- Fixes a magnet ring to the end of a tube, so that a chip can read a joint's output angle. It must come off for service, and hold 0.1 N m.
- Datum: a shoulder on the tube. Distances run to the rear.
- Tube: 6.99 mm across, from 0 to 11.8, with a wall of 0.5 mm.
- Ball bearing: bore 10 mm, from -0.2 to 3.8. It steadies holder and tube inside the rotor, and must slide on.
- Rotor: a 17 mm hollow from 4.1 to 6.7.
- Magnet ring: 29 × 15 × 1.3 mm, bonded, from 7.1 to 8.4. The chip's face is at 8.8, and this gap matters.
- Circuit board: a 16.4 mm hole from 9.7 to 11.3. It is fitted later, so the rear is open to a tool until then.
- The cover begins at 12.3.
- Quantity: 1,500 a year.

The sensor gap rules this part. Its front end stops on the tube's shoulder, and the magnet ring sits against a flange at 7.1, so only one turned length of this part enters the 0.4 mm gap.

The front is a 9.99 mm journal that slides in the bearing. The flange is 16.2 mm across and clears the rotor's hollow by 0.4 mm.

A set screw would dent the tube's 0.5 mm wall, so the rear end is a clamping collar, 14.4 mm across. A 1 mm slit opens it on one side. A 0.6 mm cross slit frees it from the flange and runs past the bore, so both jaws spring while the ring's seat stays round. One M1.6 screw draws it shut, with its head in a notch inside the board's hole.

At 0.06 N m on the screw I estimate 370 MPa in the remaining neck, which calls for 7075, and a grip of 0.13 N m, still to be tested.

The model, in OpenSCAD:

```openscad
// Encoder holder. Stops on the tube's shoulder, which sets the sensor's gap. One screw draws its slit collar shut on the tube.
//
// Here z runs to the front and the tube's shoulder lies at 15.8, so a distance in the brief is 15.8 - z.

$fn = 96;
eps = 0.01;

GEAR_PLAY = 0.02;  // between the tube and this part's bore, on the diameter
BOND = 0.04;  // glue line, on the diameter
EDGE = 0.2;
LEAD_IN = 0.3;
SCREW_D = 1.6;
CLEARANCE = 1.8;
RIM_Z = 4.5;
BOARD_T = 1.6;
BOARD_Z = RIM_Z;
BOARD_FACE_Z = BOARD_Z + BOARD_T;  // the board's front face, which carries the chip
OUTPUT_RING = [15, 29];
OUTPUT_SENSOR = [5, 5, 0.9];
SENSOR_GAP = 0.4;
ENCODER_T = 1.3;
ENCODER_Z = [for (t = [0, ENCODER_T]) BOARD_FACE_Z + OUTPUT_SENSOR[2] + SENSOR_GAP + t];
HOLDER_D = 16.2;
HOLDER_Z = [4, 11, 15.8];  // rear face, end of the flange, shoulder on the tube
PINCH_D = 14.4;  // the holder's clamping collar
PINCH_END_Z = 7.2;
PINCH_SLIT = 1;
CROSS_SLIT = 0.6;
CROSS_SLIT_X = -4;  // it runs past the bore, so that both jaws spring
PINCH_SEAT = [3, -2.9];  // the corner of the notch for the screw's head
PINCH_SCREW_X = 5;  // the screw's axis
TUBE_BEARING = [10, 15, 4];  // 6700
TUBE_SEAL = [7, 11, 2];

TUBE_END_D = TUBE_SEAL[0] - 0.01;  // g6, bare under the encoder holder
TUBE_SEAT_D = TUBE_END_D + GEAR_PLAY;
HOLDER_JOURNAL_D = TUBE_BEARING[0] - 0.01;  // g6: it slides in the bearing
RING_SEAT_Z = PINCH_END_Z + CROSS_SLIT;
PINCH_SCREW_Z = (HOLDER_Z[0] + PINCH_END_Z) / 2;
HOLDER_SECTION = [
    [TUBE_SEAT_D / 2, HOLDER_Z[0], EDGE],
    [PINCH_D / 2, HOLDER_Z[0], EDGE],
    [PINCH_D / 2, RING_SEAT_Z],
    [(OUTPUT_RING[0] - BOND) / 2, RING_SEAT_Z + LEAD_IN],
    [(OUTPUT_RING[0] - BOND) / 2, ENCODER_Z[1]],
    [HOLDER_D / 2, ENCODER_Z[1]],
    [HOLDER_D / 2, HOLDER_Z[1], EDGE],
    [HOLDER_JOURNAL_D / 2, HOLDER_Z[1]],
    [HOLDER_JOURNAL_D / 2, HOLDER_Z[2], LEAD_IN],
    [TUBE_SEAT_D / 2, HOLDER_Z[2]],
];

// The corners of a closed section, with its chamfers cut.
function corners(section) = [
    for (i = [0 : len(section) - 1])
        let (here = section[i], a = [here[0], here[1]])
        each len(here) == 2 ? [a] : [
            for (j = [i - 1, i + 1])
                let (other = section[(j + len(section)) % len(section)], b = [other[0], other[1]])
                a + here[2] * (b - a) / norm(b - a)
        ]
];

module turned(section) {
    rotate_extrude() polygon(corners(section));
}

// What a hole takes away under its face, from the mouth down.
module plain_hole(d, depth) {
    translate([0, 0, -depth]) cylinder(d = d, h = depth + eps);
}

module pinch_slits() {
    translate([0, 0, HOLDER_Z[0] - eps])
        linear_extrude(PINCH_END_Z - HOLDER_Z[0] + 2 * eps) {
            translate([0, -PINCH_SLIT / 2]) square([PINCH_D, PINCH_SLIT]);
            translate([PINCH_SEAT[0], PINCH_SEAT[1] - PINCH_D])
                offset(r = PINCH_SLIT / 2) offset(delta = -PINCH_SLIT / 2) square(PINCH_D);
        }
    translate([CROSS_SLIT_X, -PINCH_D, PINCH_END_Z])
        cube([PINCH_D, 2 * PINCH_D, CROSS_SLIT]);
}

module pinch_screw() {
    translate([PINCH_SCREW_X, PINCH_SEAT[1], PINCH_SCREW_Z]) rotate([90, 0, 0]) {
        plain_hole(CLEARANCE, -PINCH_SEAT[1]);
        plain_hole(SCREW_D, PINCH_D);
    }
}

difference() {
    turned(HOLDER_SECTION);
    pinch_slits();
    pinch_screw();
}
```
